The vessel of a cast iron stovetop kettle holds 2 litres over a flame and pours from a lip at least 60 mm past its widest part; it may be 280 mm long and 200 wide, needs a flat base at least 140 across, and is made 20,000 times a year by a foundry whose green sand moulds have flat joints only. Measured from the centre of its underside, a loose lid 116 mm across, with a skirt 108 across and 8 deep, sits at height 124, and a folding handle turns on an axis at height 136 that runs in line with the spout. The handle's two straps, 14 mm wide, bear on flat faces 66.5 mm either side of centre, each held by a rivet with a 3.4 mm tail that is peened on the outside and pulls up with 75 N.

A vessel with a spout and two pivot lugs suits one hollow grey iron casting. The mould parts in the plane that holds spout and lugs, so the joint is flat and nothing is trapped.

- **Wall:** 4.1 mm, which green sand fills reliably.
- **Shape:** the wall widens to 180 mm at the shoulder, then a cone closes to a 110 mm mouth. This gives 2.3 litres brim full. The flat of the base is 157 mm across.
- **Spout:** it leaves low in the wall and ends 72 mm past the pot, about 3 mm above the rim, so the rim overflows first. The bore is about 12 mm at the tip.
- **Lugs:** 5 mm thick at a 3.5 mm hole, and wider toward the root. A pocket cored under each avoids a heavy lump that would shrink porous.

Base, rim, mouth and the lugs' inner faces are milled. The spout blocks a straight drill from the front, so the lugs are drilled from inside.

CAD program (CadQuery, mm):

```python
"""Body."""

import math
import cadquery as cq

BASE_R, BASE_EDGE = 81, 3
SHOULDER_R, SHOULDER_Z, SHOULDER_EDGE = 90.5, 89, 7
NECK_R, NECK_Z, RIM_Z = 60.5, 120, 124
NECK_FOOT = (63, 116.5)  # where the neck's cove runs into the cone
BLEND = 3
WALL, MOUTH_R = 4.1, 55
DRAFT = 2
CONE = math.atan2(NECK_Z - SHOULDER_Z, SHOULDER_R - NECK_R)
APEX_Z = NECK_Z + NECK_R * math.tan(CONE)
SPOUT = [(72, 45.5, 34), (87, 47.5, 32), (101.5, 50.5, 29), (113.5, 57, 26), (121.5, 69, 23), (127, 87, 21.5),
         (131.5, 104, 21.5), (135.5, 116, 21.5), (142.5, 126.5, 22), (153, 131.5, 21), (166, 133.5, 20), (182, 134.5, 19.5)]
SPOUT_RINGS = 30
RIDGE = 20  # slope of the two flats that meet in a ridge along each flank
NOTCH = [(159, 154), (159, 140.5), (154, 134.5), (162, 129), (166, 113), (200, 113), (200, 154)]
NOTCH_R, LIP_R = 3, 6
SWELL_X, SWELL_Z, SWELL_R = 90, 86, 18  # upright fairing from the spout's root to the shoulder
PIVOT_Z = 136
LUG_X, LUG_T, LUG_R = 66.5, 5, 8  # inner face, thickness at the hole, radius of the top
LUG_LEAN, LUG_FLARE, LUG_EDGE = 6, 12, 1.5
TROUGH_Z, TROUGH_R = 121, 4
POCKET_X, POCKET_W, POCKET_R = 69.5, 17, 4  # cored under each lug to keep the wall even
TAIL_HOLE = 3.5


def corner(point):
    return cq.selectors.NearestToPointSelector((*point, 0))


def blend(first, second):
    """Two solids joined, with a fillet along the line where their skins meet."""

    def shared(edge):
        middle = cq.Vertex.makeVertex(*edge.positionAt(0.5).toTuple())
        return all(part.val().distance(middle) < 0.01 for part in (first, second))

    return first.union(second).edges().filter(shared).fillet(BLEND)


def pot(wall=0):
    """The pot with its cone run out to a point; with a wall, the room inside it."""
    lean = math.atan2(SHOULDER_R - BASE_R, SHOULDER_Z)
    side = BASE_R - wall / math.cos(lean)
    apex = APEX_Z - wall / math.cos(CONE)
    base = (side + wall * math.tan(lean), wall)
    r = (side + apex * math.tan(lean)) / (1 + math.tan(lean) * math.tan(CONE))
    shoulder = (r, apex - r * math.tan(CONE))
    section = (
        cq.Sketch()
        .polygon([(0, wall), base, shoulder, (0, apex), (0, wall)])
        .vertices(corner(base)).fillet(BASE_EDGE).reset()
        .vertices(corner(shoulder)).fillet(SHOULDER_EDGE - wall).reset()
    )
    return cq.Workplane("YZ").placeSketch(section).revolve(360, (0, 0, 0), (0, 1, 0))


def gooseneck(wall=0):
    """The spout with a ridge along each flank; with a wall, its round bore."""
    ridge = math.radians(RIDGE)
    side = cq.Edge.makeSpline([cq.Vector(x, d / 2, z) for x, z, d in SPOUT])  # runs along the spout's flank, so its y is the radius
    rings = []
    for step in range(SPOUT_RINGS + 1):
        at, way = side.positionAt(step / SPOUT_RINGS), side.tangentAt(step / SPOUT_RINGS)
        ring = cq.Workplane(cq.Plane((at.x, 0, at.z), (-way.z, 0, way.x), (way.x, 0, way.z)))
        if wall:
            ring = ring.circle(at.y - wall)
        else:
            x, y, crest = at.y * math.sin(ridge), at.y * math.cos(ridge), at.y / math.cos(ridge)
            ring = (
                ring.moveTo(0, crest)
                .lineTo(x, y)
                .threePointArc((at.y, 0), (x, -y))
                .lineTo(0, -crest)
                .lineTo(-x, -y)
                .threePointArc((-at.y, 0), (-x, y))
                .close()
            )
        rings.append(ring.val())
    return cq.Workplane(obj=cq.Solid.makeLoft(rings))


def lugs():
    """Both lugs as one bar, before the trough parts them."""
    flare, lean = math.radians(LUG_FLARE), math.tan(math.radians(LUG_LEAN))
    foot, top = SHOULDER_Z + WALL, PIVOT_Z + 2 * LUG_R
    y, z = LUG_R * math.cos(flare), PIVOT_Z + LUG_R * math.sin(flare)
    root = y + (z - foot) * math.tan(flare)
    foot_r, top_r = (LUG_X + LUG_T + (PIVOT_Z - h) * lean for h in (foot, top))
    ends = (
        cq.Workplane("YZ")
        .polyline([(0, foot), (foot_r, foot), (top_r, top), (0, top)])
        .close()
        .revolve(360, (0, 0, 0), (0, 1, 0))
    )
    return (
        cq.Workplane("YZ", origin=(-SHOULDER_R, 0, 0))
        .moveTo(-y, z)
        .threePointArc((0, PIVOT_Z + LUG_R), (y, z))
        .lineTo(root, foot)
        .lineTo(-root, foot)
        .close()
        .extrude(2 * SHOULDER_R)
        .intersect(ends)
        .faces("%CONE").edges("not <Z").fillet(LUG_EDGE)
    )


def body_outside():
    """Pot, lugs, neck and spout as one solid."""
    swell = (
        cq.Workplane(cq.Plane((SWELL_X - SWELL_R, 0, SWELL_Z), (-1, 0, 0), (0, 0, -1)))
        .circle(SWELL_R)
        .extrude(SWELL_Z - SPOUT[1][1])
    )
    trough = (
        cq.Workplane("XZ", origin=(0, SHOULDER_R, TROUGH_Z + APEX_Z / 2))
        .placeSketch(cq.Sketch().rect(2 * LUG_X, APEX_Z).vertices().fillet(TROUGH_R))
        .extrude(2 * SHOULDER_R)
    )

    # the cove leaves the rim upright
    out, drop = NECK_FOOT[0] - NECK_R, RIM_Z - NECK_FOOT[1]
    cove_r = (out**2 + drop**2) / (2 * out)
    half = math.asin(drop / cove_r) / 2
    neck = (
        cq.Workplane("YZ")
        .moveTo(NECK_R, RIM_Z)
        .threePointArc((NECK_R + cove_r * (1 - math.cos(half)), RIM_Z - cove_r * math.sin(half)), NECK_FOOT)
        .lineTo(0, NECK_FOOT[1])
        .lineTo(0, RIM_Z)
        .close()
        .revolve(360, (0, 0, 0), (0, 1, 0))
    )

    outline = (
        cq.Sketch()
        .polygon(NOTCH + NOTCH[:1])
        .vertices(corner(NOTCH[2])).fillet(NOTCH_R).reset()
        .vertices(corner(NOTCH[3])).fillet(LIP_R).reset()
    )
    notch = (
        cq.Workplane("XZ")
        .placeSketch(outline)
        .extrude(SPOUT[-1][2], taper=-DRAFT)
        .mirror("XZ", union=True)
    )

    body = blend(pot(), lugs()).union(swell)
    return blend(body, gooseneck()).cut(trough).union(neck).cut(notch)


def body_hollow():
    """The room inside the pot, with a rounded pocket in the root of each lug."""
    height = TROUGH_Z - SHOULDER_Z
    pockets = (
        cq.Workplane("XZ", origin=(0, 0, TROUGH_Z - WALL - height / 2))
        .placeSketch(cq.Sketch().rect(2 * POCKET_X, height).vertices().fillet(POCKET_R))
        .extrude(POCKET_W / 2, taper=DRAFT)
        .mirror("XZ", union=True)
        .faces("|Y").edges().fillet(BLEND)
    )
    return blend(pockets, pot(WALL))


mouth = (
    cq.Workplane(cq.Plane((0, 0, RIM_Z), (0, 1, 0), (0, 0, -1)))
    .circle(MOUTH_R)
    .extrude(RIM_Z - SHOULDER_Z)
)
tail_hole = (
    cq.Workplane("YZ", origin=(-SHOULDER_R, 0, PIVOT_Z))
    .circle(TAIL_HOLE / 2)
    .extrude(2 * SHOULDER_R)
)

result = body_outside().cut(body_hollow()).cut(gooseneck(WALL)).cut(mouth).cut(tail_hole)
```
